This wall keeps developer vapour away from a resist-coating chamber, while a fork carries wafers through it. Heights are from the deck's top, widths from the middle.

- Uprights stand from 620 to 660 mm on both sides, with M5 fixings at 640 mm, heights 294 and 794.
- A beam begins at height 924, with one M5 fixing in the middle at 944. From 924 up, only 1,240 mm is free between the side rails.
- Deck fixings: M6 at 500 mm either side, 20 mm behind the wall's front.
- A 200 mm wafer and its fork pass between heights 280 and 295.
- A shutter drive of 0.4 kg hangs on two M5 screws, 13 mm either side, at height 185.
- A 358 x 294 mm window pane is bonded behind, centred at height 486.
- Solvent vapour, daily wiping.
- 30 a year.

Solvent and wiping point to bare stainless. I take 1.5 mm 304, laser-cut with one fold and passivated. The fold makes a 34 mm foot that stands on the deck and takes both M6 screws.

From height 4 to 923 the sheet is 1,310 mm wide, so it laps each upright by 35 mm and closes the gap there. Above that it narrows to 1,210 mm to pass between the side rails, and runs on to 964 to lap the beam by 40 mm.

The wafer slot is 212 x 24 mm, from height 276 to 300. That leaves 6 mm on each side of the wafer, 4 mm below the fork and 5 mm above the wafer. A larger slot would only leak more air.

The window opening is 330 x 266 mm, which leaves a 14 mm border all round for bonding the pane.

The model, in OpenSCAD:

```openscad
// Partition. Its front lies on y = 0, and its foot on z = 0.

$fn = 96;
eps = 0.01;

CLEAR_5 = 5.5;
CLEAR_6 = 6.6;
WIDTH = 1400;
FRAME_Z = 110;
FRAME_HEIGHT = 1700;
CELL = 40;
POST = 80;
OPEN_X = WIDTH / 2 - POST;
FRAME_TOP = FRAME_Z + FRAME_HEIGHT;
LINTEL_Z = FRAME_TOP - POST;
INNER_SLOT_X = OPEN_X + CELL / 2;
WAIST_Z = 806;
MULLION_Y = 160;
MULLION_REAR = MULLION_Y + CELL / 2;
DECK_Z = WAIST_Z;
SHEET = 1.5;
PANEL_SCREW_INSET = 60;
CYLINDER_SIDE_HOLES = [for (x = [-13, 13]) [x, 35]];
DECK_EDGE_X = OPEN_X + CELL - 1;
REAR_DECK_SCREWS = [for (x = [-500, 500]) [x, MULLION_Y + CELL]];
PARTITION_Y = MULLION_REAR;
PARTITION_FOOT = 34;
PARTITION_BAR_Z = 1350;
PARTITION_SCREWS = concat(
    [for (s = [-1, 1], k = [-1, 1])
        [s * INNER_SLOT_X, PARTITION_BAR_Z + k * (OPEN_X - 2 * PANEL_SCREW_INSET) / 2]],
    [[0, LINTEL_Z + CELL / 2]]
);
VIEW_PANE = [330, 266];
VIEW_PANE_Z = 1292;
WAFER_SLOT = [212, 24];
WAFER_SLOT_Z = 1094;
SHUTTER_CYLINDER_Z = 956;

function arc(c, r, from, to, steps = 24) =
    [for (i = [0 : steps]) let (a = from + (to - from) * i / steps) c + r * [cos(a), sin(a)]];

module rounded_rectangle(size, r) {
    offset(r = r) square([size[0] - 2 * r, size[1] - 2 * r], center = true);
}

// An upright sheet with a foot towards +y, bent with an inside radius of t.
module folded(height, foot, t, width) {
    bend = [2 * t, 2 * t];
    rotate([90, 0, 90])
        linear_extrude(width, center = true)
            polygon(concat(
                [[0, height]],
                arc(bend, 2 * t, 180, 270),
                [[foot, 0], [foot, t]],
                arc(bend, t, 270, 180),
                [[t, height]]
            ));
}

// Cuts an outline, drawn in x and z, through the upright sheet.
module cut_upright() {
    translate([0, SHEET + eps, 0])
        rotate([90, 0, 0])
            linear_extrude(SHEET + 2 * eps) children();
}

difference() {
    union() {
        folded(LINTEL_Z + CELL - DECK_Z, PARTITION_FOOT, SHEET, 2 * OPEN_X - 30);
        translate([-(DECK_EDGE_X - 4), 0, 4])
            cube([2 * DECK_EDGE_X - 8, SHEET, LINTEL_Z - DECK_Z - 5]);
    }

    cut_upright() {
        translate([0, VIEW_PANE_Z - DECK_Z]) rounded_rectangle(VIEW_PANE, 3);
        translate([0, WAFER_SLOT_Z - DECK_Z]) rounded_rectangle(WAFER_SLOT, 3);
        for (p = PARTITION_SCREWS)
            translate([p[0], p[1] - DECK_Z]) circle(d = CLEAR_5);
        for (p = CYLINDER_SIDE_HOLES)
            translate([p[0], SHUTTER_CYLINDER_Z + p[1] - DECK_Z]) circle(d = CLEAR_5);
    }

    for (p = REAR_DECK_SCREWS)
        translate([p[0], p[1] - PARTITION_Y, -eps])
            cylinder(d = CLEAR_6, h = SHEET + 2 * eps);
}
```
